Four fittings are screwed through the wall of a tubular ROV hull, and each needs a thread to pull against on the inside. The plastic wall is too soft to hold it.

- Hull bore: 95 mm. The fittings point at its axis.
- Fittings: stainless, M10 x 1. Three have an 18 mm tail through 6.7 mm of wall; the fourth has 21 mm through 10 mm.
- They are tightened from outside, where nobody can reach in to hold the inner part.
- An equipment tray slides along the bore past one of them. Its bulkhead has a notch there, 20 mm wide, that leaves 12.5 mm of height from the bore.
- The inside is dry. The sea's pressure pushes the fittings inward, so the thread carries only their tightening.
- Yearly need: 400.

The nut has to hold itself still. Its outer face is curved to the bore's 47.5 mm radius, so it lies flat on the wall only when it is in line with the hull. Across its 18 mm width the curve falls by 0.9 mm; to turn, the nut would have to ride up on its edges.

It is 10 mm thick in the middle. The fittings reach 11 mm or more past the wall, so every thread is used over the full 10 mm. That stays 2.5 mm inside the height the notch allows, and the 18 mm width leaves 1 mm on each side of it. Along the hull the nut is 16 mm long.

Aluminium 6061 gives a firm thread at little weight, and the hull's inside is dry. The nuts are milled from bar, and the thread is tapped in a jig so that it points at the axis.

The model, in FreeCAD:

```python
"""Port nut. Lies in the hull's bore, whose axis is z; the curve keeps it from turning, so a fitting is tightened from outside alone."""

import FreeCAD as App
import Part
from FreeCAD import Vector

HULL_ID = 95
PORT_THREAD = 10
PORT_NUT_W = 18
PORT_NUT_L = 16
PORT_NUT_T = 10

floor = HULL_ID / 2 - PORT_NUT_T
nut = Part.makeCylinder(HULL_ID / 2, PORT_NUT_L, Vector(0, 0, -PORT_NUT_L / 2))
nut = nut.common(Part.makeBox(PORT_NUT_W, HULL_ID, PORT_NUT_L, Vector(-PORT_NUT_W / 2, floor, -PORT_NUT_L / 2)))
nut = nut.cut(Part.makeCylinder(PORT_THREAD / 2, PORT_NUT_T + 2, Vector(0, floor - 1, 0), Vector(0, 1, 0)))

result = nut
Part.show(result)
```
